In a three-stage spur gearbox, this shaft takes torque from a keyed wheel and drives the last gear. Positions are from the outer face of its first bearing.
- 0 to 11 mm: bearing 6202 (bore 15). 11 to 12 mm: shim, 15 x 21.
- 12 to 34 mm: hub of the driving wheel, bore 18, for a 6 x 6 x 20 key. It needs a stop at 34 mm.
- 38 to 58 mm: teeth of the driven gear, module 2, 55 teeth, 20 degrees, with its axis 72 mm away.
- 63 to 74 mm: second 6202. The case leaves 0.4 mm of end play in all.
- 47 N m at peak, 30 rated, both before gear losses; 244 rpm, both directions, in grease.
- 600 a year.

A 72 mm distance with 55 teeth of module 2 leaves 17 for the pinion. Its root is 29 mm across, too small for a keyed bore with a sound wall, so the teeth are cut on the shaft itself.

At peak they carry 47 / 0.017 = 2.8 kN on a 20 mm face, a contact stress near 1,100 MPa. That calls for case hardening, so the steel is 16MnCr5. The shaft is turned, keyed, hobbed, hardened, and ground on its three seats.

The pinion is 24 mm wide, 2 mm more than the gear on each side, so end play never costs contact. Next to it a 26 mm collar stops the wheel; being below the tooth root, it lets the hob run out. On the other side a 21 mm step backs the second bearing. The lengths between the shoulders are held to ±0.05 mm, because they set the end play.

The part in CadQuery (millimetres):

```python
"""Second layshaft."""

import math
import cadquery as cq

SIDES = (1, -1)  # left, right
EDGE = 0.5  # lead-in on seats and bores
KEYS = {"5x5x16": (5, 5, 16, 3, 2.3), "6x6x20": (6, 6, 20, 3.5, 2.8), "8x7x25": (8, 7, 25, 4, 3.3), "8x7x40": (8, 7, 40, 4, 3.3)}  # DIN 6885: b, h, l, t1, t2


def polar(r, angle, about=(0, 0)):
    return about[0] + r * math.cos(math.radians(angle)), about[1] + r * math.sin(math.radians(angle))


STAGES = [(0.8, 19, 75), (1.5, 17, 53), (2, 17, 55)]  # module, pinion, wheel; from the motor to the sprocket
BACKLASH = 0.08  # of a module, on each gear
TIGHT = 0.01  # m5 under the inner rings; the outer rings slide into H7 seats
SECOND_SHAFT = [(15 + TIGHT, 12), (18, 22), (26, 2), (STAGES[2][0] * (STAGES[2][1] + 2), 24), (21, 3), (15 + TIGHT, 11)]
WHEELS = [(10, 24, 19, 14, "5x5x16"), (14, 32, 22, 18, "6x6x20"), (20, 40, 28, 25, "8x7x25")]  # face, hub, length, bore, key


def shaft_outline(steps):
    """(radius, z) along a stepped shaft, with a chamfer on each step that stands proud."""
    points, z = [], 0
    for k, (d, length) in enumerate(steps):
        before, after = steps[k - 1][0] if k else 0, steps[k + 1][0] if k + 1 < len(steps) else 0
        points += [(d / 2 - EDGE, z), (d / 2, z + EDGE)] if before < d else [(d / 2, z)]
        z += length
        points += [(d / 2, z - EDGE), (d / 2 - EDGE, z)] if after < d else [(d / 2, z)]
    return [p for k, p in enumerate(points) if not k or p != points[k - 1]]


def shaft_section(steps):
    return cq.Workplane("XZ").polyline([(0, 0), *shaft_outline(steps), (0, start(steps, len(steps)))]).close()


def start(steps, k):
    """Where step k of a shaft begins."""
    return sum(length for _, length in steps[:k])


def gear_outline(module, teeth, z=0):
    """Involute teeth of 20 degrees, the first on +x."""
    pitch_r = module * teeth / 2
    base, tip, root = pitch_r * math.cos(math.radians(20)), pitch_r + module, pitch_r - 1.25 * module
    roll = lambda r: math.degrees(math.tan(math.acos(min(base / r, 1))) - math.acos(min(base / r, 1)))
    half = lambda r: math.degrees(module * (math.pi / 2 - BACKLASH) / 2 / pitch_r) + roll(pitch_r) - roll(r)
    form = root + 0.35 * module
    radii = [form + (tip - form) * k / 5 for k in range(6)]
    foot = half(form) + math.degrees(0.3 * module / root)  # where the root's radius runs out
    bend = 0.7 * half(form) + 0.3 * foot
    outline = cq.Workplane("XY", origin=(0, 0, z)).moveTo(*polar(root, -foot))
    for k in range(teeth):
        a = 360 * k / teeth
        at = lambda r, turn: polar(r, a + turn)
        outline = (
            outline.threePointArc(at(root + 0.1 * module, -bend), at(form, -half(form)))
            .spline([at(r, -half(r)) for r in radii[1:]], includeCurrent=True)
            .threePointArc(at(tip, 0), at(tip, half(tip)))
            .spline([at(r, half(r)) for r in radii[-2::-1]], includeCurrent=True)
            .threePointArc(at(root + 0.1 * module, bend), at(root, foot))
            .threePointArc(at(root, 180 / teeth), at(root, 360 / teeth - foot))
        )
    return outline.close()


def keyway(d, z, key):
    """A closed keyway's floor on a shaft of diameter d, on its +x side."""
    b, _, length, deep, _ = KEYS[key]
    return cq.Workplane(cq.Plane((d / 2 - deep, 0, z), (0, 0, 1), (1, 0, 0))).slot2D(length, b)


def layshaft(steps, toothed, stage, keyed, key):
    """A pinion cut on its shaft, with a keyed seat for the wheel that drives it."""
    module, teeth, _ = STAGES[stage]
    z, (tip, face) = start(steps, toothed), steps[toothed]
    gaps = (
        cq.Workplane("XY", origin=(0, 0, z))
        .circle(tip)
        .extrude(face)
        .cut(gear_outline(module, teeth, z).extrude(face))
    )
    return (
        shaft_section(steps)
        .revolve(360, (0, 0, 0), (0, 1, 0))
        .cut(gaps)
        .cut(keyway(steps[keyed][0], start(steps, keyed) + steps[keyed][1] / 2, key).extrude(KEYS[key][1]))
    )


SECOND_CUTS = (3, 2, 1, WHEELS[1][4])

result = layshaft(SECOND_SHAFT, *SECOND_CUTS)
```
